Staff raise this lid on a cleaning robot to change the dust bag; it also carries the controls. Take the middle of its top face as datum, with y toward the hinges. A touch screen (flange 256 × 168 mm, body 239 × 151 mm) sits at y = 48, a camera (flange 70 × 26 mm, body 51 × 17 mm) at y = -100, and a stop button with a 40 mm head, 39 mm high, in a 22.3 mm hole at y = 200. Two friction hinges of 4 N·m each turn about y = 280, 22 mm down; their leaves lie 14 mm down, with M6 screws at x = ±14 and ±50, y = 262. The fixed floor below is about 115 mm down in front and 50 mm behind, with 3 mm buffers. In the middle of the front edge stands a camera nose 152 mm wide, its top about 60 mm down. 2,000 a year, indoors.

One ABS moulding with a 3 mm wall gives the top, the deep sides and all the seats together.

- The sides follow the sloping floor and end 3 mm above it, on the buffers.
- Openings of 240 × 152 mm and 52 × 18 mm let the screen and camera bodies through, while their flanges rest on the flat top.
- The stop button sits in a well 15 mm deep and 58 mm wide at its floor. Only 24 mm of it stands above the lid, and the whole head is above the well's rim, so fingers can grip it.
- The hinges put up to 8 N·m into the plastic. Four 12 mm bosses take M6 inserts, and ribs run forward from them. The outer two meet a cross rib at y = 135, which spreads the twist over the top.
- The rear edge is cut away around the hinges.
- A notch in front clears the camera nose and reaches about 40 mm above it, so a hand can get under the edge.

CAD program (CadQuery, mm):

```python
"""Lid."""

import math
import cadquery as cq

SIDES = (1, -1)
WALL = 3
WIDEST_Y = 30
RIM_ROW = (686, 846, 219, -255, 328, 2.43)
GUTTER_DEPTH = 28
LID_TOP_Z = 819
LID_TILT = 7.5
LID_GAP = 3
LID_ROWS = [(-160, -160, 198, -222, 303, 2.4), (-13, -13, 187, -195, 297, 2.4), (0, 0, 174, -170, 286, 2.4)]
HINGE_PIN, HINGE_X, HINGE_PITCH, HINGE_BACK, HINGE_NOTCH = (280, -22), 32, 36, 8, (67, -3.5)  # on the lid: y, z
NOTCH_HALF, NOTCH_TOP = 80, 771
SCREEN_Y = 48
SCREEN_OUTER = (256, 168)
STOP_Y, STOP_WELL_D, STOP_WELL_DEPTH, STOP_HOLE = 200, 58, 15, 22.3  # IEC 60947-5-1 panel hole
SKY_CAMERA_Y, SKY_WINDOW = -100, (70, 26)
RIB_T = 1.8


def sin(angle):
    return math.sin(math.radians(angle))


def cos(angle):
    return math.cos(math.radians(angle))


def tan(angle):
    return math.tan(math.radians(angle))


def both(points):
    """The points of the left side, and their twins on the right."""
    return [(side * x, *rest) for x, *rest in points for side in SIDES]


def oval(z_front, z_rear, half, front, rear, fullness):
    """One section of a cover: a full oval in a plane that rises toward the rear."""
    points = []
    for angle in range(0, 360, 10):
        reach = (abs(sin(angle)) ** fullness + abs(cos(angle)) ** fullness) ** (-1 / fullness)
        y = WIDEST_Y + reach * cos(angle) * (rear - WIDEST_Y if cos(angle) > 0 else WIDEST_Y - front)
        points.append(cq.Vector(half * reach * sin(angle), y, z_front + (z_rear - z_front) * (y - front) / (rear - front)))
    return cq.Wire.assembleEdges([cq.Edge.makeSpline(points, periodic=True, parameters=list(range(37)))])


def inset(row, by, lift=0):
    """The row drawn in all round within its own plane, and then lifted."""
    z_front, z_rear, half, front, rear, fullness = row
    rise = by * (z_rear - z_front) / (rear - front)
    return z_front + rise + lift, z_rear - rise + lift, half - by, front + by, rear - by, fullness


def hull(rows, ruled=True):
    return cq.Workplane(obj=cq.Solid.makeLoft([oval(*row) for row in rows], ruled))


def rod(point, d, length):
    return cq.Workplane("XY", origin=point).circle(d / 2).extrude(length)


def taper(point, d, length, angle=1):
    """A drafted boss, well or cored hole, d across at the point."""
    return cq.Workplane(obj=cq.Solid.makeCone(d / 2, d / 2 + length * tan(angle), length, cq.Vector(*point)))


def rib(start, end, foot, thickness=RIB_T, height=60, angle=0.55):
    """A drafted rib between two points of the plan, from its foot up into the wall."""
    start, end = cq.Vector(*start, foot), cq.Vector(*end, foot)
    length = (end - start).Length
    spread = 2 * height * tan(angle)
    return (
        cq.Workplane(cq.Plane(origin=(start + end) * 0.5, xDir=end - start, normal=(0, 0, 1)))
        .rect(length, thickness)
        .workplane(offset=height)
        .rect(length + spread, thickness + spread)
        .loft(ruled=True)
    )


def window(y, width, height, radius):
    return cq.Workplane("XY", origin=(0, y, 5)).rect(width, height).extrude(-30).edges("|Z").fillet(radius)


RIM_TILT = math.degrees(math.atan2(RIM_ROW[1] - RIM_ROW[0], RIM_ROW[4] - RIM_ROW[3]))
DECK = cq.Plane(
    origin=(0, RIM_ROW[3], RIM_ROW[0] - GUTTER_DEPTH), xDir=(1, 0, 0), normal=(0, -sin(RIM_TILT), cos(RIM_TILT))
)  # the floor under the lid


def lid_form(depth=0):
    foot, edge, top = LID_ROWS
    return hull([inset(foot, depth, -depth), inset(edge, depth, -depth * 0.5), inset(top, depth * 0.4, -depth)])


def hinge_seats():
    return both([(HINGE_X + side * HINGE_PITCH / 2, HINGE_PIN[0] - HINGE_PITCH / 2, HINGE_PIN[1] + HINGE_BACK) for side in SIDES])


def lid_room():
    room = lid_form(WALL).cut(taper((0, STOP_Y, -STOP_WELL_DEPTH - WALL), STOP_WELL_D + 2 * WALL, 30, 4))
    for seat in hinge_seats():
        room = room.cut(taper(seat, 12, 20).cut(rod(seat, 7, 20)))  # for M6 inserts
    for x, y, z in hinge_seats():
        room = room.cut(
            rib((x, HINGE_PIN[0] - 7), (x, STOP_Y if abs(x) < STOP_WELL_D / 2 else 135), z)
            .cut(rod((x, y, z), 7, 20))
            .cut(rod((0, STOP_Y, z), STOP_WELL_D + WALL, 70))
        )
    room = room.cut(rib((-128, 135), (128, 135), -12))  # these ribs spread the hinges' friction
    for x in (-128, 128):
        room = room.cut(rib((x, -75), (x, 170), -11, thickness=1.6, height=11, angle=0.7))
    return room


def lid_wall():
    notch = (
        cq.Workplane("XZ", origin=(0, -170, 0))
        .polyline([
            (NOTCH_HALF + 3, 640),
            (NOTCH_HALF - 4, NOTCH_TOP),
            (4 - NOTCH_HALF, NOTCH_TOP),
            (-NOTCH_HALF - 3, 640),
        ])
        .close()
        .extrude(130)
        .edges("|Y and >Z")
        .fillet(20)
    )
    hinge_notch = (
        cq.Workplane("XZ", origin=(0, 330, 0))
        .polyline([
            (HINGE_NOTCH[0] + 2.5, -100),
            HINGE_NOTCH,
            (-HINGE_NOTCH[0], HINGE_NOTCH[1]),
            (-HINGE_NOTCH[0] - 2.5, -100),
        ])
        .close()
        .extrude(330 + 6 - HINGE_PIN[0])
    )
    return (
        cq.Workplane(DECK)
        .workplane(offset=LID_GAP)
        .center(0, 290)
        .rect(500, 700)
        .extrude(200 - LID_GAP)
        .cut(notch)
        .translate((0, 0, -LID_TOP_Z))
        .rotate((0, 0, 0), (1, 0, 0), -LID_TILT)
        .cut(lid_room())
        .cut(hinge_notch)  # clear of the hinges, and with the lid open, of the nuts behind their fixed leaves
        .cut(window(SCREEN_Y, SCREEN_OUTER[0] - 16, SCREEN_OUTER[1] - 16, 4))
        .cut(window(SKY_CAMERA_Y, SKY_WINDOW[0] - 18, SKY_WINDOW[1] - 8, 3))
        .cut(rod((0, STOP_Y, -25), STOP_HOLE, 30))
    )


def lid_outside():
    return lid_form().cut(taper((0, STOP_Y, -STOP_WELL_DEPTH), STOP_WELL_D, 30, 4))


wall = lid_wall()
outside = lid_outside()

result = wall.intersect(outside)
```
